Behind a robot's elbow, servo motors stand out from a mounting plate. The upper one needs a shield on its open side, and users want somewhere to tie their hoses. Allow for a 100 N pull on the tie, square to the shield.

Count x backward from the mounting plate's front face and z upward from the forearm's axis. The plate is 14 mm thick. Its side edge is flat and has M5 threads at x = 7, z = 12, 84 and 116. The upper motor is 80 mm square, centred at z = 100, with its side 16 mm inboard of that edge. Its body ends at x = 132 and its encoder cap at x = 160. A lower motor, with its top at z = −2, comes within 1 mm of the edge's plane, so stay above it. As the elbow turns, the robot's lower arm swings past outside the shield: its face lies 12 mm beyond the edge's plane, and a screw head on it 8.7 mm. Coolant mist is normal. We need 400 a year.

The threads and the motor's flank are parallel, so the guard can be a flat sheet with no bends. It is laser-cut from 2.28 mm S235 and painted against the mist.

It measures 137 × 138 mm. In x it runs from 1 to 138 mm, past the end of the motor's body; the last 22 mm of the encoder cap stay open. In z it runs from 2 to 140 mm, which covers the motor's full 80 mm height and stays 4 mm above the lower one. Three 5.5 mm holes take the M5 screws.

A 16 mm eye near the top rear corner takes the hose tie. It lies 96 mm beyond the screws, so 100 N outward bends the sheet with 9.6 N m there. Spread over the 121 mm of height that the three holes leave, that is about 90 MPa, well inside S235's yield. The outer corners are rounded by 6 mm.

The sheet clears the lower arm, but the eye passes only 6.4 mm from the screw head there. A hose or a tie's head on the outer face would be crushed or torn off. Both must lie on the motor's side of the sheet, where there is 16 mm of room. Whoever ties a hose may not have the manual at hand, so the guard says it itself: an oil-resistant film label, 60 × 20 mm, is stuck on the painted outer face just below the eye and reads "Hose and tie head on motor side only". The writer of the robot's manual is asked to repeat it.

The part in CadQuery (millimetres):

```python
"""Motor guard.

Here x is the brief's x + 98, and y is the brief's z + 150.
z = 0 lies on the mounting plate's edge, and z points away from the motor.
"""

import cadquery as cq

CLEAR = {3: 3.4, 4: 4.5, 5: 5.5, 6: 6.6, 8: 9, 10: 11, 12: 13.5, 16: 17.5, 20: 22}
CASE_BACK = 98
MOTOR_PLATE_T = 14
RETAINER_T = 2.28

# The hose and the tie's head lie on the motor's side of the eye; a label below it, on the outer face, says so
GUARD, GUARD_EYE = [(CASE_BACK + 1, 152, 2), (236, 152, 6), (236, 290, 6), (CASE_BACK + 1, 290, 2)], (16, 201, 271)
GUARD_SCREWS = [(CASE_BACK + MOTOR_PLATE_T / 2, z) for z in (162, 234, 266)]

eye_d, eye_x, eye_y = GUARD_EYE

guard = (
    cq.Workplane("XY")
    .polyline([(x, y) for x, y, _ in GUARD])
    .close()
    .moveTo(eye_x, eye_y)
    .circle(eye_d / 2)
    .pushPoints(GUARD_SCREWS)
    .circle(CLEAR[5] / 2)
    .extrude(RETAINER_T)
)
for x, y, radius in GUARD:
    guard = guard.edges(cq.selectors.NearestToPointSelector((x, y, RETAINER_T / 2))).fillet(radius)

result = guard
```
